Under the nose of a household floor robot, a small roller carries about 8 N over tiles, wood and grit while its fork swivels. It turns on a 2 mm steel pin 9 mm above the floor, between two cheeks 14 mm apart. The pin lies 5 mm behind the swivel axis, and from 11 mm above the floor upward a round bell of 15.2 mm inside radius about that axis surrounds the roller. It gets no grease, and must run quietly and leave no marks. Sixty thousand are needed a year.

Running dry on a steel pin points to acetal. The load on the bore is only 8/(2 × 13) = 0.3 MPa, so it needs no bush. The bore is 2.2 mm, which gives 0.2 mm of play.

The roller is 18 mm across in the middle and 13 mm wide, with 0.5 mm free at each cheek. Its tread is crowned and falls to 16 mm at the ends. It therefore touches a hard floor near its middle and scrubs less when it swivels. The crown also makes room: a plain cylinder's corners would touch the bell, while these pass about 0.9 mm inside it.

I injection mould it with a deep ring-shaped pocket in each side. That leaves a 2 mm web, a hub and a rim in place of a thick lump that would sink and spoil the roundness. The gate goes on the hub, off the tread.

CAD program (FreeCAD, mm):

```python
"""Caster roller, centred on the origin, with its pin's axis along z."""

import math

import FreeCAD as App
import Part
from FreeCAD import Vector

CASTER_R = 9
CASTER_W = 13

half = CASTER_W / 2
taper = (half - 1) * math.tan(math.radians(2))  # the pockets narrow toward their floors

# the upper end's section, from the rim to the bore
upper = [
    Vector(CASTER_R - 1, 0, half),
    Vector(CASTER_R - 2.7, 0, half),
    Vector(CASTER_R - 2.7 - taper, 0, 1),
    Vector(3 + taper, 0, 1),
    Vector(3, 0, half),
    Vector(1.1, 0, half),
]
lower = [Vector(p.x, 0, -p.z) for p in reversed(upper)]

tread = Part.Arc(lower[-1], Vector(CASTER_R, 0, 0), upper[0]).toShape()
section = Part.Wire([tread] + Part.makePolygon(upper + lower).Edges)
roller = Part.Face(section).revolve(Vector(0, 0, 0), Vector(0, 0, 1), 360)

result = roller
Part.show(result)
```
